The main brush of a floor cleaner needs a body. It carries two rubber blades with feet 5 mm wide and, between them, two bristle strips with feet 3.2 mm wide. All are about 9 mm high, with tips at a radius of about 20 mm. They wind 35° from each end to the middle, so that dirt moves inward.

Datum: the drive end's face. A square socket of 5.3 mm starts 2.2 mm beyond it and is 7 mm deep; a 1.5 mm felt washer lies in the gap. From the datum to the far end is 128.5 mm, of which the last 2 mm belong to a plug that carries the bearing pin and will be made to suit your body.

For cleaning, the owner tilts the brush 11° in the socket and lifts it out. It turns at 1,270 rpm, anticlockwise seen from the drive end, with 0.04 N m, and 0.25 N m when jammed. Hair, grit, some damp. 50,000 a year.

A long tube with a drive peg does this, and ABS takes glue for the strips and lets the plug be welded in. The tube is open at one end so that a single long core can form it, with about 0.5° of draft. The outside tapers alike, from 24.6 to 22.3 mm, which keeps the wall even.

Four grooves 0.8 mm deep locate the strips. At their floor they leave 0.1 to 0.6 mm free beside each foot, so the glue takes the drag, and a flank only stops a strip that has come loose. A jam puts 250/20 = 12.5 N on a tip, 9 mm above the foot. Spread along a bristle strip's foot, the narrower kind, that pulls at the glue's edge with 12.5 × 9 × 6/(122 × 3.2²) = 0.5 MPa, which the glue bears. But a cable may catch only 20 mm of the strip, and then it is 12.5 × 9 × 6/(20 × 3.2²) = 3.3 MPa. Whether the glue bears that too is still to be tried: pull 20 mm of a glued strip at its tips with 12.5 N. Under the grooves the wall is 2 mm. Their flanks lean outward, because each groove is formed by its own jaw, and that jaw has to come off a winding shape.

The peg is 5.1 mm square. A jam puts about 250/(0.208 × 5.1³) = 9 MPa of shear in it. It is nearly straight for 4.2 mm, of which the last 2 mm reach into the socket and drive, and then tapers at 15° to its end, so it can tilt out of the socket. A 2 mm hole up its middle avoids a thick lump that would sink.

The part in CadQuery (millimetres):

```python
"""Roller core. z runs from the open end to the drive peg: 0 is the plug's outer face, the body starts at 2, and the brief's datum, the drive end's face, lies at 128.5."""

import math
import cadquery as cq

DRAFT = 0.7


def lean(height, draft=DRAFT):
    return abs(height) * math.tan(math.radians(draft))


def halved(*points):
    """An outline from its right half."""
    return [*points, *((x, -y) for x, y in reversed(points))]


WALL = 2
ROLLER_Y, CORE_D, CORE_GROOVE = (-56.8, 71.7), 23, 0.8
STRIP_TWIST, BLADE_FOOT, BRISTLE_FOOT = 35, 5, 3.2
PEG = 5.1
PEG_LAND = 4.2
PEG_L = 7

ROLLER_L = ROLLER_Y[1] - ROLLER_Y[0]
CORE_DRAFT = 0.52
BLADE_TURNS, BRISTLE_TURNS = ([first - STRIP_TWIST / 2 + a for a in (0, 180)] for first in (0, 90))


def level(z):
    return cq.Workplane("XY", origin=(0, 0, z))


def core(d, z1):
    """A drafted round core from the open end up to z1."""
    return level(WALL).circle(d / 2).extrude(z1 - WALL, taper=CORE_DRAFT)


def chevron(points):
    """A strip that stands on the roller and winds one way to the middle and back."""
    return (
        level(ROLLER_L / 2)
        .polyline(points)
        .close()
        .twistExtrude(ROLLER_L / 2 - 3, STRIP_TWIST)
        .mirror("XY", (0, 0, ROLLER_L / 2), union=True)
    )


body = core(CORE_D + 2 * CORE_GROOVE, ROLLER_L)

for foot, turns in ((BLADE_FOOT, BLADE_TURNS), (BRISTLE_FOOT, BRISTLE_TURNS)):  # grooves that locate the strips, with some room beside their feet
    groove = chevron(halved((9.6, foot / 2 - 0.1), (13, foot / 2 + 1.4))).cut(core(CORE_D, ROLLER_L))
    for turn in turns:
        body = body.cut(groove.rotate((0, 0, 0), (0, 0, 1), turn))

body = body.cut(core(CORE_D - 2 * WALL, ROLLER_L - WALL))

half = PEG / 2 - lean(PEG_LAND)
body = (
    body
    .union(level(ROLLER_L).rect(PEG, PEG).extrude(PEG_LAND, taper=DRAFT))
    .union(level(ROLLER_L + PEG_LAND).rect(2 * half, 2 * half).extrude(PEG_L - PEG_LAND, taper=15))
    .cut(level(ROLLER_L - WALL).circle(1).extrude(WALL + PEG_L - 2))
)

result = body
```
